A light gripper hangs from a robot's tool flange by a plastic bracket whose screws don't match the flange, and this part joins the two. The flange face is the datum: ISO 9409-1-50-4-M6, with a 31.5 mm recess 6.2 mm deep, four M6 threads 8 mm deep at 0°, 90°, 180° and 270° on a 50 mm circle, and a 6 mm dowel hole on the same circle at -45°. The bracket's flat top, 51.5 by 25.5 mm with its long side along 0°, needs two M5 screws 22 mm apart on that line, each reaching 8 mm past the top. Gripper and load weigh under 1 kg, the bench is splashed, and 4,000 are made a year.

The bracket overlaps two of the four flange screws, so this plate must be bolted up first and its screw heads must lie below its surface. That sets the thickness. Wells 6.5 mm deep swallow the 6 mm heads, 3.5 mm of metal stays under them, and the plate is 10 mm thick. M6 x 10 screws then reach 6.5 mm into the flange, short of the threads' end.

The plate is turned from 6061-T6 bar, drilled and tapped on the mill, and anodised black against splashes. The load is small, so plain aluminium threads do.

A 31.46 mm spigot, 3 mm high, centres it in the flange. The dowel hole is 6.1 mm, and the dowel is glued in it, so the flange's own hole sets its position. The two M5 threads run right through plate and spigot, which avoids blind tapping. At 70 mm across, the plate leaves 4.5 mm of metal outside the 11 mm wells.

The part in FreeCAD (millimetres):

```python
"""Adapter."""

import math
import FreeCAD as App
import Part
from FreeCAD import Vector

GRIPPER_TURN = 45  # degrees, from the dowel hole to the line of the bracket's long side
SLIP = 0.04  # off a pilot's diameter
LEAD_IN = 0.5
CLEARANCE = {2.5: 2.9, 3: 3.4, 4: 4.5, 5: 5.5, 6: 6.6, 8: 8.5}
HEAD = {2.5: 4.5, 3: 5.5, 4: 7, 5: 8.5, 6: 10, 8: 13}
ISO_RECESS = 31.5
ISO_CIRCLE = 50
ISO_SCREW = 6
QUARTERS = (0, 90, 180, 270)
ADAPTER, ADAPTER_T, ADAPTER_SPIGOT, ADAPTER_WELL, ADAPTER_DOWEL = 70, 10, 3, 6.5, 6.1
BRACKET_SCREW = 5
BRACKET_SPAN = 22


def polar(radius, angle, z=0):
    return Vector(radius * math.cos(math.radians(angle)), radius * math.sin(math.radians(angle)), z)


def circle_of(diameter, angles, z=0):
    return [polar(diameter / 2, angle, z) for angle in angles]


def section(*corners):
    """Half section of a round piece, from corners (diameter, z)."""
    points = [Vector(diameter / 2, 0, z) for diameter, z in corners]
    return Part.Face(Part.makePolygon(points + points[:1]))


def adapter_section():
    spigot = ISO_RECESS - SLIP
    return section(
        (0, ADAPTER_SPIGOT),
        (spigot - 2 * LEAD_IN, ADAPTER_SPIGOT),
        (spigot, ADAPTER_SPIGOT - LEAD_IN),
        (spigot, 0),
        (ADAPTER - 2 * LEAD_IN, 0),
        (ADAPTER, -LEAD_IN),
        (ADAPTER, -ADAPTER_T + 1),
        (ADAPTER - 2, -ADAPTER_T),
        (0, -ADAPTER_T),
    )


def hole(diameter, at):
    """Cutter through the whole thickness, spigot included."""
    return Part.makeCylinder(diameter / 2, ADAPTER_T + ADAPTER_SPIGOT + 2, Vector(at.x, at.y, -ADAPTER_T - 1))


adapter = adapter_section().revolve(Vector(0, 0, 0), Vector(0, 0, 1), 360)
for at in circle_of(ISO_CIRCLE, QUARTERS, -ADAPTER_T):
    adapter = adapter.cut(Part.makeCylinder((HEAD[ISO_SCREW] + 1) / 2, ADAPTER_WELL, at))
    adapter = adapter.cut(hole(CLEARANCE[ISO_SCREW], at))
adapter = adapter.cut(hole(ADAPTER_DOWEL, polar(ISO_CIRCLE / 2, -GRIPPER_TURN)))
for at in circle_of(BRACKET_SPAN, (0, 180)):
    adapter = adapter.cut(hole(BRACKET_SCREW, at))

result = adapter
Part.show(result)
```
